This part joins a chair's tilt housing to its gas cylinder, which is 28 mm across and ends in a 1:20 taper (on the diameter) 28 mm long. With heights taken upward from the taper's wide end, the underside of the housing's 3 mm steel floor is at 5 mm and a 3 mm steel brace lies from 20 to 23 mm, each with a 35.3 mm hole; a release lever sweeps down to 27 mm over the joint. The joint carries 1,500 N down and 375 N m, must hold without fasteners yet let the cylinder be exchanged, and is needed 20,000 times a year.

The cylinder's taper sets the bore: 28 mm at the mouth, narrowing at 1:20 over 25 mm. The wall's slope of 0.025 is far below steel's friction of about 0.1, so the sitter's weight locks the joint and a knock upward on the socket's lower rim frees it.

The outside is 35 mm, to enter both holes with 0.15 mm a side. A 38 mm shoulder, 5 mm high, stands under the housing's floor. It sets the height for welding and takes the downward load directly. The socket ends at 25 mm, which leaves 2 mm above the brace for a weld and 2 mm below the lever. Held at two levels, it passes the 375 N m into both sheets.

It is turned from S235, which welds easily. The wall is only 3.6 mm at its thinnest, and welding pulls the bore out of round, so the taper is finished after welding and masked when the housing is coated.

The part in CadQuery (millimetres):

```python
"""Taper socket, drawn upside down: z = 0 is its narrow upper end, and the brief's datum, the wide end, is at z = 25."""

import cadquery as cq

CYLINDER_D = 28
TAPER = 1 / 20
SOCKET_D = 35
SOCKET_H = 25
SHOULDER_D = 38
SHOULDER_H = 5


def turned(*points):
    """A solid of revolution about z, from (radius, height) corners."""
    return cq.Workplane("XZ").polyline(points).close().revolve(360, (0, 0), (0, 1))


def tube(outer, inner, length):
    return cq.Workplane("XY").circle(outer / 2).circle(inner / 2).extrude(length)


def taper_sleeve(outer, mouth, height):
    """A tube with a standard 1:20 taper, its wide mouth up. The taper is finished after welding."""
    end = (mouth - TAPER * height) / 2
    return turned((end, 0), (outer / 2, 0), (outer / 2, height - 0.5), (outer / 2 - 0.5, height), (mouth / 2, height))


# the housing stands on its shoulder
result = (
    taper_sleeve(SHOULDER_D, CYLINDER_D, SOCKET_H)  # takes the 28 mm cylinder
    .cut(tube(SHOULDER_D + 2, SOCKET_D, SOCKET_H - SHOULDER_H))
)
```
